The sheet cover over a router's moving head has two side sheets, 3 mm thick and 300 mm apart, and a bent roof sheet of 1.5 mm between them. Four ties are to hold the sides at that distance and carry the roof, which has to come off for service. The side sheets have one 6.6 mm hole for each tie, and the roof has two, 110 mm to each side of the middle. The outer face of a tie must lie flat under the roof. Someone may lean on the cover with 300 N. The head accelerates hard, so weight counts. For 40 machines we need 160 ties.

Sheets this thin hold no thread worth using, so the threads go into the ties. A 20 mm square bar of 6061-T6 has a flat face for the roof and enough metal at its ends for a central M6, 16 deep, with 7 mm of wall around it.

Sawn to 300 mm, the bar itself sets the distance between the sides. On one face are two M5 threads, 13 deep and 110 each side of the middle. They lie 40 mm from the ends and don't meet the M6 holes. A square bar can't roll on its single end screws once the roof is on.

Leaning with 300 N at mid-length gives 300 x 300 / 4 = 22.5 N m, or 17 MPa. The size follows from the threads, not from strength. All four ties are alike, which makes the 160 a year one sawing and tapping job.

The model, in build123d:

```python
"""Head bar."""

import math
from build123d import *

PITCH = {3: 0.5, 4: 0.7, 5: 0.8, 6: 1, 8: 1.25, 10: 1.5, 12: 1.75, 16: 1.5, 20: 2.5}  # M16 is the fine thread of cable glands
SADDLE = (300, 755, 25)
BAR = 20
LOW, HIGH = (Align.CENTER, Align.CENTER, Align.MIN), (Align.CENTER, Align.CENTER, Align.MAX)


def level(z):
    return Plane.XY.offset(z)


def along(y):
    return Plane.XZ.offset(-y)


def holes(face, spots, d, depth):
    """Holes into a face; a negative depth goes along its normal."""
    with Locations(face), Locations(*spots):
        Cylinder(d / 2, abs(depth), align=HIGH if depth > 0 else LOW, mode=Mode.SUBTRACT)


def tapped(face, spots, m, depth):
    """Blind threads, drilled two pitches deeper."""
    holes(face, spots, m, depth)
    holes(face, spots, round(m - PITCH[m] + 0.01, 1), depth + math.copysign(2 * PITCH[m], depth))


BAR_SCREWS = [(0, -110), (0, 110)]

with BuildPart() as bar:
    Box(BAR, SADDLE[0], BAR)
    tapped(level(BAR / 2), BAR_SCREWS, 5, 13)
    for s in (-1, 1):
        tapped(along(s * SADDLE[0] / 2), [(0, 0)], 6, -s * 16)

result = bar.part
```
